This is the middle body of a servo motor, between two end brackets; 10,000 are needed a year. Measured from its front joint face, the steel stator ring, 72.09 mm across, lies from 7 to 35 mm and enters from the front; the rear joint face is at 60. The brackets' spigots, 71.94 across in front and 70.94 behind, enter 4 mm and carry O-rings. Four M4 screws pass lengthwise at x 20.5, y 34.5 and its three quarter-turns. M5 screw heads, 8.5 across, sit on the diagonals of a 90 circle and need a key from behind, and the body must stay within 80 square. A cable outlet's flat sealed foot, 27 wide and from 50 to 67, sits 40 from the axis, on two M2.5 screws 20.8 apart at 57. The stator reacts 3.8 N m, with the body at 110 °C and the iron 15 K hotter.

The outline is the same all along, so I extrude it in 6063-T6, saw it and bore it. Cutting the corners back leaves a cross with ribs 52 wide, and the M5 heads clear it by 1.3 mm. A sharp root would leave only 0.8 of wall over the bore on the diagonal; a 6.5 radius leaves 3.5.

The seat is bored to 72.0, so the stator shrinks in by 0.09. Hot, the body grows 0.152 and the iron 0.091, which leaves 0.03. Through a 3.5 wall that is about 2.8 MPa of grip, good for some 50 N m at a friction of 0.1. Behind the stator the bore steps down to 71 and forms a stop, with a 1.5 wide relief before it so that the ring seats squarely.

The M2.5 holes are blind, 4.7 deep, and leave over 1 mm above the rear O-ring's seat. The front outer edge is broken 0.3. The rear one stays sharp, because the outlet's seal crosses it.

CAD program (CadQuery, mm):

```python
"""Frame. Z runs to the rear along the motor's axis, with the front joint face at z = 16; X points to the cable outlet."""

import math
import cadquery as cq

FRAME = 80  # across the flange and the body
RIB_W, RIB_R, ROOT_R = 52, 1.5, 6.5  # the cross that the cut-back corners leave
FRAME_Z = 16
REAR_Z = 76
LEAD, EDGE = 0.5, 0.3  # chamfers: lead-ins, broken edges
BODY_SCREW_AT = (20.5, 34.5)
CLEAR = {2.5: 2.9, 3: 3.4, 4: 4.5}  # clearance holes
PITCH = {2.5: 0.45, 3: 0.5, 4: 0.7, 5: 0.8, 10: 0.75}
SHEET = 0.5
LAYERS = 56
CORE_Z, CORE_L = 23, SHEET * LAYERS
STATOR_SEAT_D = 72
REAR_SEAT_D = 71
CAP_Z = 66
CAP_SCREW_AT = (7, 10.4)
CAP_THREAD_L, CAP_DRILL_L = 3.7, 4.7  # blind, over the rear O-ring's seat


def pinwheel(x, y):
    """A place on one rib, and the same place on the other three."""
    return [(x, y), (-y, x), (-x, -y), (y, -x)]


def turned(points):
    """The solid of a closed half section, revolved about Z."""
    return cq.Workplane("XZ").polyline(points).close().revolve(360, (0, 0, 0), (0, 1, 0))


def cross(z, length):
    """The body's outline: a square with its corners cut back for the mounting screws."""
    upright = cq.Workplane("XY", origin=(0, 0, z)).box(RIB_W, FRAME, length, centered=(True, True, False))
    return (
        cq.Workplane("XY", origin=(0, 0, z))
        .box(FRAME, RIB_W, length, centered=(True, True, False))
        .union(upright)
        .edges("|Z")
        .edges(cq.selectors.BoxSelector((-RIB_W / 2 - 1, -RIB_W / 2 - 1, z), (RIB_W / 2 + 1, RIB_W / 2 + 1, z + length)))
        .fillet(ROOT_R)
        .edges("|Z and (<X or >X or <Y or >Y)")
        .fillet(RIB_R)
    )


def tapped(size, thread_l, drill_l):
    """A blind tapped hole that runs from the origin along +Z and ends in the drill's point."""
    core = (size - PITCH[size]) / 2
    point = core * math.tan(math.radians(20))
    return turned([(0, 0), (size / 2, 0), (size / 2, thread_l), (core, thread_l), (core, drill_l - point), (0, drill_l)])


BODY_SCREWS = pinwheel(*BODY_SCREW_AT)
CAP_SCREWS = [(CAP_SCREW_AT[0], side * CAP_SCREW_AT[1]) for side in (1, -1)]
FRAME_BORE = [(STATOR_SEAT_D / 2 + LEAD, FRAME_Z), (STATOR_SEAT_D / 2, FRAME_Z + 1), (STATOR_SEAT_D / 2, CORE_Z + CORE_L), (REAR_SEAT_D / 2, CORE_Z + CORE_L), (REAR_SEAT_D / 2, REAR_Z - 1), (REAR_SEAT_D / 2 + LEAD, REAR_Z)]
RELIEF_W = 1.5  # undercut at the stator's shoulder

frame = (
    cross(FRAME_Z, REAR_Z - FRAME_Z)
    .faces("<Z")
    .edges()
    .chamfer(EDGE)  # this edge stands over the front bracket's draft; the rear one lies flush, and runs under the outlet's gasket
    .pushPoints(BODY_SCREWS)
    .circle(CLEAR[4] / 2)
    .cutThruAll()
    .cut(turned([(0, FRAME_Z), *FRAME_BORE, (0, REAR_Z)]))
)
relief = cq.Workplane("XY", origin=(0, 0, CORE_Z + CORE_L)).circle(STATOR_SEAT_D / 2 + EDGE).extrude(-RELIEF_W)
frame = frame.cut(relief)

cap_hole = tapped(2.5, CAP_THREAD_L, CAP_DRILL_L).rotate((0, 0, 0), (0, 1, 0), -90)
for x, y in CAP_SCREWS:
    frame = frame.cut(cap_hole.translate((FRAME / 2, y, CAP_Z + x)))

result = frame
```
